- A sliding tray that carries four laboratory plates, 127.76 × 85.48 mm, into a robot.
- Datum: the stop at its rear end, and its top face, 5 mm above the deck.
- Plate centres: 61, 153, 245 and 337 mm in front of the stop.
- At the rear two, a heater of 110 × 74 mm, up to 90 °C, rises from below against the wells.
- Fixed lips 23 mm above the datum keep the 44 mm high plates down; allow about 1 mm.
- Guides at 160 mm pitch have 8 mm stems. Their 18 mm wide heads leave 5.6 mm above the deck, and the deck's opening is 142 mm wide.
- A spring leaf, 16 mm wide, latches from above, 9 mm in front of the stop.
- Room: 480 mm long, 30 mm below the datum.
- Pulled out by hand; wiped with ethanol. 150 a year.

The rack slides dry and meets ethanol daily, which suits acetal. It is milled from one block: ribs and grip from below, nests from above.

Side ribs, 5 mm thick, run under the guide heads with 0.6 mm of play in height and 0.3 mm each side. The body hangs through the deck's opening and is 28 mm deep.

The lips fix the nest depth. A 44 mm plate seated 22 mm down stands 22 mm above the rack, 1 mm under the lips. Nests of 128.4 × 86.2 mm give 0.3 to 0.4 mm a side, with a 0.8 mm lead-in. Relieved corners let a round cutter make room for the plate's corners.

The rear two nests are open below, 120 × 80 mm. The heater passes with 5 and 3 mm a side, and ledges of 4.2 and 3.1 mm still carry the plate.

At the front a hollow underneath forms the finger grip, with a shallow label field above. A slot 28 × 7 × 3 mm takes the latch; its rear edge lets the spring push the rack home.

The model, in CadQuery:

```python
"""Processing rack. The top face is z = 0; y runs to the rear, and the stop is at y = 502."""

import cadquery as cq

LANE, GUIDE_WIDTH, STEM, RIB = 160, 18, 8, 5
SHALLOW = 28
NEST_DEPTH = 22
NEST, NEST_PITCH, LEAD_IN = (128.4, 86.2), 92, 0.8
NEST_Y = [165 + NEST_PITCH * k for k in range(4)]
RACK_Y = (27, 502)


def span(u0, u1, v0, v1, r, depth, top=0):
    """A rounded block between its edges, from its top down."""
    return (
        cq.Workplane("XY", origin=((u0 + u1) / 2, (v0 + v1) / 2, top))
        .rect(u1 - u0, v1 - v0)
        .extrude(-depth)
        .edges("|Z")
        .fillet(r)
    )


DETENT_FOLD = ([(48, 0), (26, 0), (20, 12), (-1, 9), (-9, 2.7), (-17, 10.5)], 0.6, (2.5,) * 4)
wells = NEST_Y[2:]

body, ribs = (LANE - GUIDE_WIDTH) / 2 - 0.7, (LANE - STEM) / 2 - 0.3
rack = span(-ribs, ribs, *RACK_Y, 6, RIB).union(span(-body, body, *RACK_Y, 6, SHALLOW))

profile = (
    cq.Sketch()
    .rect(*NEST)
    .rarray(NEST[0] - 6, NEST[1] - 6, 2, 2)
    .circle(4.5)  # corner relief
    .reset()
    .clean()
)
nest = cq.Workplane("XY").placeSketch(profile).extrude(-NEST_DEPTH)
for y in NEST_Y:
    rack = rack.cut(nest.translate((0, y, 0)))
rack = (
    rack.faces(">Z")
    .edges(cq.selectors.BoxSelector((-body, RACK_Y[0] + 1, -1), (body, RACK_Y[1] - 1, 1)))
    .chamfer(LEAD_IN)
)

for y in wells:
    rack = rack.cut(span(-60, 60, y - 40, y + 40, 8.5, SHALLOW))

# finger grip
rack = rack.cut(span(-body + 6, body - 6, RACK_Y[0] + 4, 100, 8.5, SHALLOW - RIB, top=-RIB))

# label field
rack = rack.cut(span(-body + 8, body - 8, RACK_Y[0] + 5, RACK_Y[0] + 27, 4.5, 1))

# the detent bears on its rear edge, and so holds the rack against its stop
detent = (
    cq.Workplane("XY", origin=(0, RACK_Y[1] + DETENT_FOLD[0][4][0] - 1, 0))
    .slot2D(28, 7)
    .extrude(-3)
)
result = rack.cut(detent)
```
